This visible trim piece fills the deck of a round floor robot between its turret and its left rim, guides a push button and keeps a lid hinge in its grooves. Taking the turret's axis and the deck's surface as datum, and left as seen when facing the robot's front, the 17 mm button stands 68 mm to the left with a 19.2 mm flange whose top rises to 0.3 mm above the deck; screws come up through cup floors 5.2 mm below the deck, at 88 mm left and at 140 mm left and 7.5 mm back; and the hinge's 4 mm trunnions lie in 4.1 mm grooves, 12.5 to 15.4 mm either side of a point 117 mm left and 0.5 mm back, their tops 3.2 mm below the deck. Its neighbours are a front panel ending 14.8 mm ahead, a lid starting 15.1 mm behind with its top 2.8 mm above the deck, a turret collar of 48 mm radius that can slide 2 mm back, and a bumper of 168.9 mm inside radius about the robot's centre, 82.5 mm behind the turret, which a knock can push 3 mm back and 2 mm to either side; 200,000 a year.

A 2 mm ABS plate, injection moulded in a polished cavity, gives the finish that a visible piece needs. It lies 0.3 mm above the deck, so a thumb pressing beside the button bends it only that far before the deck carries it.

The gaps follow the neighbours: 0.3 mm to the fixed front panel, 0.9 mm to the moving lid and 0.9 mm round the collar. When the collar slides back 2 mm, the gap at the strip's rear corner closes by 2 × 14.2/48.9 = 0.6 mm, so it still runs free. The outer edge, at 164.7 mm radius, stands 4.2 mm inside the bumper; a knock that drives the bumper 3 mm back and 2 mm toward the strip leaves 0.8 mm at the front corner.

The button's hole is 17.4 mm, which guides the button and holds its flange down. Two 4.8 mm bosses reach the cups' floors and take tapping screws from below, so no screw shows. Two small fingers enter the hinge's grooves and end 0.1 mm above the trunnions: the hinge can turn but not lift out, and needs no cap of its own.

CAD program (FreeCAD, mm):

```python
"""Left button strip, drawn on the right and mirrored.

The origin is the robot's centre on the floor, 82.5 mm behind the turret's axis and 74.2 mm below the deck's surface; -y is ahead, -x left as seen when facing the robot's front.
"""

import math

import FreeCAD as App
import Part
from FreeCAD import Vector

DRAFT = 0.6
PILOT = 1.7
BOSS = 4.8
SIDES = (-1, 1)
PANEL_LOW, PANEL_R, STRIP_TOP = 74.7, 165, 76.5
STRIP_REAR = -68.3
STRIP_FRONT = -97
LIDAR = (0, -82.5)
COLLAR_R = 48
COLLAR_GAP = 0.9
BUTTON = (68, -82.5)
BUTTON_D = 17
STRIP_SCREWS = [(88, -82.5), (140, -75)]
CUP_FLOOR = 69
HINGE = (117, -82, 69)
HINGE_WIDTH = 24


def oblong(width, length, point, inset=0):
    dx, dy = width / 2 - inset, length / 2 - inset
    x, y = point
    return Part.makePolygon([
        Vector(x - dx, y - dy, 0),
        Vector(x + dx, y - dy, 0),
        Vector(x + dx, y + dy, 0),
        Vector(x - dx, y + dy, 0),
        Vector(x - dx, y - dy, 0),
    ])


def panel_outline(r, front, rear, notch_r, inset=0, corner=0.8):
    lidar = Vector(LIDAR[0], LIDAR[1], 0)
    ahead, back = Vector(0, -1, 0), Vector(0, 1, 0)
    rounding = corner - inset

    # centres of the rounded corners
    def outer(y):
        return Vector(math.sqrt((r - corner) ** 2 - y ** 2), y, 0)

    def inner(y):
        return Vector(lidar.x + math.sqrt((notch_r + corner) ** 2 - (y - lidar.y) ** 2), y, 0)

    def arc(centre, radius, a, b):
        middle = (a + b).normalize()
        return Part.Arc(centre + a * radius, centre + middle * radius, centre + b * radius)

    front_in, front_out = inner(front + corner), outer(front + corner)
    rear_in, rear_out = inner(rear - corner), outer(rear - corner)
    out_front, out_rear = Vector(front_out).normalize(), Vector(rear_out).normalize()
    in_front, in_rear = (lidar - front_in).normalize(), (lidar - rear_in).normalize()

    curves = [
        Part.LineSegment(front_in + ahead * rounding, front_out + ahead * rounding),
        arc(front_out, rounding, ahead, out_front),
        arc(Vector(0, 0, 0), r - inset, out_front, out_rear),
        arc(rear_out, rounding, out_rear, back),
        Part.LineSegment(rear_out + back * rounding, rear_in + back * rounding),
        arc(rear_in, rounding, back, in_rear),
        arc(lidar, notch_r + inset, in_rear * -1, in_front * -1),
        arc(front_in, rounding, in_front, ahead),
    ]
    return Part.Wire([curve.toShape() for curve in curves])


def drafted(outline, sizes, start, end, draft=DRAFT):
    """The outline at its size at height start, drawn to height end and narrowing by the draft on the way."""
    inset = abs(end - start) * math.tan(math.radians(draft))
    first = outline(*sizes).translated(Vector(0, 0, start))
    last = outline(*sizes, inset=inset).translated(Vector(0, 0, end))
    return Part.makeLoft([first, last], True, True)


def boss(d, point, start, end):
    height = start - end
    tip = d / 2 - height * math.tan(math.radians(DRAFT))
    return Part.makeCone(d / 2, tip, height, Vector(point[0], point[1], start), Vector(0, 0, -1))


def hole(d, point, start, end):
    return Part.makeCylinder(d / 2, end - start, Vector(point[0], point[1], start))


x, y, z = HINGE
low = PANEL_LOW - 0.2

strip = drafted(panel_outline, (PANEL_R - 0.3, STRIP_FRONT, STRIP_REAR, COLLAR_R + COLLAR_GAP), low, STRIP_TOP, 2)
top_edges = [edge for edge in strip.Edges if edge.CenterOfMass.z > STRIP_TOP - 0.01]
strip = strip.makeFillet(0.4, top_edges)
strip = strip.cut(hole(BUTTON_D + 0.4, BUTTON, low - 1, STRIP_TOP + 1))

strip = strip.multiFuse([boss(BOSS, point, low, CUP_FLOOR) for point in STRIP_SCREWS])
for point in STRIP_SCREWS:
    strip = strip.cut(hole(PILOT, point, CUP_FLOOR, low + 0.3))

# keeps the hinge down
strip = strip.multiFuse([
    drafted(oblong, (1.8, 3.4, (x + way * (HINGE_WIDTH / 2 + 1.8), y)), low, z + 2.1)
    for way in SIDES
]).removeSplitter()

result = strip.mirror(Vector(0, 0, 0), Vector(1, 0, 0))
Part.show(result)
```
